- Closes one side of a robot's forearm against dust and fingers. Each arm has two such sides, with the same outline and threads, mirrored.
- Datum: the wrist axis on the flat side face; x toward the tool, z up.
- Face outline: from x = −206, where it is 122 mm high, to x = 36, where it is 96 mm high, then bowed out to x = 51. The cover should follow it.
- Threads: M3, 7 mm deep, at (−185, ±53), (−86, ±49.5) and (44, 0).
- A foam gasket lies between, 1 mm thick when squeezed.
- Under it on one side: a belt drive 18 mm high, with pulleys 43 mm across at the datum and 28 mm at x = −121. On the other: moving wires up to 18 mm high, up to 35 mm above, below and ahead of the axis, and back to x = −68. Leave at least 4 mm over both.
- It comes off for service.
- 2,000 a year.

A flat sheet can't clear a drive 18 mm high, so the cover is a shallow shell. At 2,000 a year a mould pays, and ABS gives a tough, light skin in its final colour. The shape is symmetrical about its long centreline, so one mould serves both sides of the arm.

The shell is 25 mm deep with a 2.5 mm wall. With the gasket that leaves 23.5 mm inside, 5.5 mm over the drive. A 5 mm rim follows the forearm's outline and seals on the foam. Above it the flanks lean in to a smaller flat crown, which lets the part leave the mould, and the crown's edge is rounded by 6 mm.

The five screws don't run the full depth. Round scallops, 9 mm across at the bottom, sink their heads to seats 6 mm above the gasket, so short screws reach the threads and clamp solid plastic instead of bending the crown. These seats are thicker than the wall and run into the rim, so sink marks may show at the bottom of the scallops and on the rim's outside beside them.

The model, in CadQuery:

```python
"""Forearm cover, drawn lying on its rim.

x is the brief's x, y is the brief's z, and z points out from the forearm; z = 0 is on the squeezed gasket, 1 mm off the side face.
"""

import math
import cadquery as cq

DRAFT = 1.5
CLEAR = {2.5: 2.9, 3: 3.4, 4: 4.5, 5: 5.5, 6: 6.6, 8: 9, 12: 13}
FORE_REAR, FORE_REAR_HALF, FORE_TIP, FORE_TIP_HALF, FORE_NOSE = -206, 61, 36, 48, 51
COVER_DEPTH = 25
COVER_WALL = 2.5


def lean(depth):
    return depth * math.tan(math.radians(DRAFT))


def boss(z, d, height, spots, taper=0):
    return cq.Workplane("XY", origin=(0, 0, z)).pushPoints(spots).circle(d / 2).extrude(height, taper=taper)


COVER_SPOTS = [*[(x, s * z) for x, z in ((-185, 53), (-86, 49.5)) for s in (1, -1)], (44, 0)]


def forearm_sketch(z, back=FORE_REAR, back_half=FORE_REAR_HALF, tip=FORE_TIP, tip_half=FORE_TIP_HALF, nose=FORE_NOSE, inset=0, radii=(7, 18)):
    """The forearm seen from the side: it narrows toward a bowed nose."""
    ends = [(tip - inset, s * (tip_half - inset)) for s in (-1, 1)]
    side = (
        cq.Sketch()
        .arc(ends[0], (nose - inset, 0), ends[1])
        .segment((back + inset, back_half - inset))
        .segment((back + inset, inset - back_half))
        .close()
        .assemble()
        .vertices(">X")
        .fillet(radii[1] - inset)
        .reset()
        .vertices("<X")
        .fillet(radii[0] - inset)
        .reset()
    )
    return side.moved(cq.Location((0, 0, z)))


COVER_RIM, COVER_SEAT, COVER_SCALLOP = 5, 6, 9


def cover_shell(inset):
    """A short upright rim, then flanks that lean in to a flat crown."""
    crown = dict(back=-176, back_half=44, tip=29, tip_half=36, nose=39, radii=(7, 14))
    return (
        cq.Workplane("XY")
        .placeSketch(
            forearm_sketch(-inset, inset=inset - lean(inset)),
            forearm_sketch(COVER_RIM - inset / 2, inset=inset + 0.2),
            forearm_sketch(COVER_DEPTH - inset, **crown, inset=inset / 2),
        )
        .loft(ruled=True)
        .faces(">Z")
        .edges()
        .fillet(6 - inset)
    )


def forearm_cover_skin():
    return (
        cover_shell(0)
        .cut(boss(COVER_SEAT, COVER_SCALLOP, COVER_DEPTH, COVER_SPOTS, -2))
        .cut(boss(-1, CLEAR[3], COVER_DEPTH, COVER_SPOTS))
    )


def forearm_cover_room():
    return cover_shell(COVER_WALL).cut(boss(-3, COVER_SCALLOP + 3, COVER_DEPTH + 3, COVER_SPOTS, -2))


result = forearm_cover_skin().cut(forearm_cover_room())
```
